A 24 V power supply sits on the rear face of a vertical aluminium plate, 10 mm thick. Its only threads are in the side that faces the plate: four M3 at ±75 across and ±25 up from its centre, good for 4 mm of screw. Once the machine is closed, nobody can reach the plate's front, yet a technician must be able to change the supply from the rear.

Design the part that makes this possible. The supply is 215 wide, 115 high and 30 deep, and weighs 0.76 kg. It gives off heat that the plate should help to carry away. The plate may be drilled and tapped above and below the supply. We build 40 a year.

Screws through the plate would need a hand on its front, so the supply gets a back plate of its own. The two are joined on the bench and go in and out as one.

It is a flat 5052 sheet, 215 x 143 x 3, cut by laser. It stands out 14 above and below the supply, and there one M4 screw each, 129 apart, holds it from the rear. Each head stays 3.5 clear of the supply's body. With the sheet's own 0.25 kg they carry 10 N, and two screws are enough for that.

The four M3 screws into the supply are countersunk, so the sheet lies flat on the plate and passes heat to it. Their heads sink 1.9 and leave 1.1 of metal. Screws of 6 then reach 3 into the supply, 1 short of the threads' end. The sheet stays bare, which helps the heat across. The corners have a radius of 4.

The part in CadQuery (millimetres):

```python
"""Supply carrier."""

import cadquery as cq

BOTH = (-1, 1)

CLEARANCE = {3: 3.4, 4: 4.5}
SUNK_HEAD = 2.24  # times the thread's diameter, ISO 10642
SUPPLY_SIZE = (215, 115, 30)
CARRIER_T = 3
CARRIER_EAR = 14
CARRIER_SCREWS = [(0, s * (SUPPLY_SIZE[1] + CARRIER_EAR) / 2) for s in BOTH]


def make_supply_carrier():
    """Lets the power supply out from behind. Drawn with y up and z away from the plate; the supply's back lies on z = 0."""
    return (
        cq.Workplane("XY")
        .rect(SUPPLY_SIZE[0], SUPPLY_SIZE[1] + 2 * CARRIER_EAR)
        .extrude(-CARRIER_T)
        .edges("|Z")
        .fillet(4)
        .faces("<Z")
        .workplane(origin=(0, 0, -CARRIER_T))
        .rarray(2 * 75, 2 * 25, 2, 2)
        .cskHole(CLEARANCE[3], SUNK_HEAD * 3, 90)
        .faces(">Z")
        .workplane(origin=(0, 0, 0))
        .pushPoints(CARRIER_SCREWS)
        .hole(CLEARANCE[4])
    )


result = make_supply_carrier()
```
